Small pulley for a flat-belt drive, 1,000 a year. It sits on a motor shaft of 4 mm diameter with a 0.5 mm deep flat. The motor gives 7 W and reaches 3,600 rpm.

The belt is rubber, 6 mm wide and 0.6 mm thick. It runs to a 40 mm pulley 58 mm away, which must reach 1,400 rpm. Nothing else guides the belt sideways.

Measured down from the motor's mounting face, the belt's middle lies at 13.5 mm and the shaft ends at 17.5 mm. A 2 mm bracket lies against that face, with screw heads 1.65 mm high below it, 12.5 mm to each side of the shaft. The pulley is fitted from below and must be removable.

The speed ratio sets the diameter. With the belt's thickness, a 16 mm rim gives 40.6 / 16.6 = 2.45, so 3,600 rpm at the motor makes 1,470 at the other pulley. A 15 mm rim would give only 1,383 and miss the target.

Since nothing guides the belt, the 8 mm rim is crowned: its edges are 0.3 mm smaller in diameter than its middle, which keeps the belt centred.

A 12 mm hub stands toward the motor and makes the pulley 14 mm long. It ends 1.5 mm below the bracket and passes between the screw heads. Its 4 mm wall holds an M3 set screw that presses on the shaft's flat. I turn the piece from 6061 aluminium, with crown and reamed bore in one chucking so that they run true to each other.

CAD program (FreeCAD, mm):

```python
"""Motor pulley. z = 0 is its lower end, 17.5 mm below the motor's mounting face; z runs up toward the motor."""

import FreeCAD as App
import Part
from FreeCAD import Vector

MOTOR_SHAFT = 4
PULLEY_W = 8
CROWN = 0.15
SMALL_PULLEY = (16, 12, 14, MOTOR_SHAFT, 3)


def turned(outline):
    """A round piece from its (diameter, z) corners."""
    points = [Vector(d / 2, 0, z) for d, z in outline]
    face = Part.Face(Part.makePolygon(points + points[:1]))
    return face.revolve(Vector(0, 0, 0), Vector(0, 0, 1), 360)


def pulley_outline(rim, hub, h):
    """(diameter, z) from the hub's end over the crowned rim."""
    return [(hub - 0.6, h), (hub, h - 0.3), (hub, PULLEY_W), (rim - 2 * CROWN, PULLEY_W), (rim, PULLEY_W - 2), (rim, 2), (rim - 2 * CROWN, 0)]


def pulley(rim, hub, h, bore, screw):
    body = turned([(bore, h), *pulley_outline(rim, hub, h), (bore, 0)])
    hole = Part.makeCylinder(screw / 2, hub, Vector(0, 0, (PULLEY_W + h) / 2), Vector(1, 0, 0))
    return body.cut(hole)


result = pulley(*SMALL_PULLEY)
Part.show(result)
```
